- Fixed half of the folding joint in a drone's arm. It grips the hub's tube stub and meets the moving half at a flat face.
- Datum: x along the arm, outward, zero at the parting face; y sideways; z up.
- Stub: carbon tube 25 × 23 mm, ending at x = −6, with a notch underneath for a 2 mm peg at x = −9. The hub clamp begins at x = −79, but above z = 14 and below z = −14 the corner of a hub panel reaches out to x = −56.1.
- Hinge pin: 4 mm, vertical, at x = 0, y = −19.5. The moving half's ears leave 17.6 mm between them, less a 0.8 mm washer at each end.
- Latch: a link 10 mm wide passes at y = 21. Two cams of 5 mm radius, beside the link and within z = ±10, pull outward at y = 22 from behind, 8.4 mm inboard of the face. Their lever, when shut, rests on this part at y = 14.5, from x = −48 to −44; that stops the cams just past centre.
- Leads pass through a lining 20.9 mm across and 5.5 mm long.
- Loads: 13 N m of bending; latch pull 550 N.
- Outdoors. 400 a year.

The latch pull and the bending meet in one compact piece with bores in two directions, so I mill it from aluminium 6061-T6 and anodise it.

The 29 mm barrel has a 25.1 mm seat, 50 mm long. A 1 mm slit and two M3 bolts through a side lug close it on the thin tube without crushing it at one spot. A pressed 2 mm peg fixes the arm's roll, so nobody sets it by eye. The seat stops at x = −6, and a 21 mm bore takes the lining.

The hinge knuckle is 16 mm high, which fills the gap between the washers, and is rounded to let the other half swing.

On the latch side two prongs, 9 mm thick, leave 10.4 mm for the link. Each takes 275 N about 10 mm from its root: 2,750/65 = 42 MPa. Hollows 0.6 mm deep, of 8 mm radius, hold the cams in place.

The model, in CadQuery:

```python
"""Inner socket."""

from math import hypot, sqrt

import cadquery as cq

TUBE_SEAT = 25.1
PEG = 2
PEG_L = 4
PEG_FROM_END = 3
PRESS = 0.02  # the hole that grips a dowel is reamed this much under
BARREL = 29  # outside of every fitting that takes a tube
CLEAR = {2.5: 2.7, 3: 3.2}
SPOT = 6.35
NUT_SPOT = 8.5
PIN_HOLE = 4.03
LUG_HALF, LUG_REACH, LUG_SCREW = 4.5, 21, 17.5  # clamp lug beside a slit
SLIT, SAW_D, SAW_OFFSET = 1, 32, 27.5
BLEND_LONG = 6.5
BLEND_SMALL = 1.7
INNER_L = 56
FLANGE = 9
SHOULDER = 6
WIRE_BORE = 21
WIRE_LEAD_IN = 0.8
PIN_Y, KNUCKLE_R, KNUCKLE_ROUND, KNUCKLE_HALF, KNUCKLE_L = -19.5, 4.5, 4, 8, 20
EAR_TOP = 12.7
INNER_SCREWS = (-49, -29)
INNER_SLIT_END = -27
FORK_HALF = 5.2
FORK_TOP = 10
CATCH_REACH, SEAT_R, SEAT_DEPTH = 25.5, 8, 0.6
CAM_R = 5
CAM_THROW = 2
PIVOT = (-FLANGE + SEAT_DEPTH - CAM_R - CAM_THROW, 22)


def barrel_section(length, reach, half, gap=0):
    """A length of a fitting's barrel with a rib (reach, half width) along y; gap splits the rib into two prongs."""
    rib = cq.Workplane("YZ").center(reach / 2, 0).rect(abs(reach), 2 * half).extrude(-length)
    if gap:
        rib = rib.cut(cq.Workplane("YZ").rect(4 * BARREL, 2 * gap).extrude(-length))
    section = cq.Workplane("YZ").circle(BARREL / 2).extrude(-length).union(rib)

    def blend(body, level, radius):
        return (
            body.edges("|X")
            .filter(
                lambda e: abs(abs(e.Center().z) - level) < 1e-4
                and abs(hypot(e.Center().y, e.Center().z) - BARREL / 2) < 1e-4
            )
            .fillet(radius)
        )

    section = blend(section, half, BLEND_LONG)
    if gap:
        section = blend(section, gap, BLEND_SMALL)
    return section


def clamp_bolt_holes(body, places):
    """Each place is a head's seat on a clamp lug: spot faces for the head and for the nut, and clearance between them."""
    head = cq.Workplane("XY", origin=(0, 0, LUG_HALF)).pushPoints(places)
    nut = cq.Workplane("XY", origin=(0, 0, -LUG_HALF)).pushPoints(places)
    return (
        body.cut(head.circle(SPOT / 2).extrude(BARREL / 2))
        .cut(head.circle(CLEAR[3] / 2).extrude(-2 * LUG_HALF))
        .cut(nut.circle(NUT_SPOT / 2).extrude(-BARREL / 2))
    )


KNUCKLE_REACH = PIN_Y - KNUCKLE_R


def socket_bores(body, mouth, slit_end, screws):
    """Seat for 25 mm tube, way for the leads, slit and clamp screws; mouth is the x of the open end."""
    way = 1 if mouth > 0 else -1
    bore = (
        cq.Workplane("XY")
        .polyline(
            [
                (mouth, 0),
                (mouth, TUBE_SEAT / 2 + 0.4),
                (mouth - way * 0.4, TUBE_SEAT / 2),
                (way * SHOULDER, TUBE_SEAT / 2),
                (way * SHOULDER, WIRE_BORE / 2),
                (way * WIRE_LEAD_IN, WIRE_BORE / 2),  # lead-in for the lining
                (0, WIRE_BORE / 2 + WIRE_LEAD_IN),
                (0, 0),
            ]
        )
        .close()
        .revolve(360, (0, 0, 0), (1, 0, 0))
    )
    slit = (
        cq.Workplane("XY")
        .center((mouth + slit_end) / 2, -SAW_OFFSET)
        .slot2D(abs(mouth - slit_end) + SAW_D, SAW_D)
        .extrude(SLIT / 2, both=True)
    )
    return clamp_bolt_holes(body.cut(bore).cut(slit), [(x, -LUG_SCREW) for x in screws])


def make_inner_socket():
    knuckle = (
        cq.Workplane("XY")
        .center(KNUCKLE_R / 2, PIN_Y)
        .rect(KNUCKLE_R, 2 * KNUCKLE_R)
        .extrude(KNUCKLE_HALF, both=True)
        .edges("|Z and >X")
        .fillet(KNUCKLE_ROUND)
    )
    socket = (
        barrel_section(INNER_L, -LUG_REACH, LUG_HALF)
        .union(barrel_section(KNUCKLE_L, KNUCKLE_REACH, KNUCKLE_HALF))
        .union(barrel_section(FLANGE, CATCH_REACH, FORK_TOP, gap=FORK_HALF))
        .union(knuckle)
    )
    pin_hole = cq.Workplane("XY", origin=(0, PIN_Y, EAR_TOP)).circle(PIN_HOLE / 2).extrude(-BARREL)

    # the hollow that the latch cam lies in
    seat_half = sqrt(SEAT_R**2 - (SEAT_R - SEAT_DEPTH) ** 2)
    seat = (
        cq.Workplane("XY")
        .moveTo(-FLANGE, PIVOT[1] - seat_half)
        .threePointArc((-FLANGE + SEAT_DEPTH, PIVOT[1]), (-FLANGE, PIVOT[1] + seat_half))
        .close()
        .extrude(BARREL / 2, both=True)
    )
    socket = socket_bores(socket.cut(pin_hole).cut(seat), -INNER_L, INNER_SLIT_END, INNER_SCREWS)

    peg_hole = (
        cq.Workplane("XY", origin=(-(SHOULDER + PEG_FROM_END), 0, -BARREL / 2))
        .circle((PEG - PRESS) / 2)
        .extrude(PEG_L)
    )
    return socket.cut(peg_hole)


result = make_inner_socket()
```
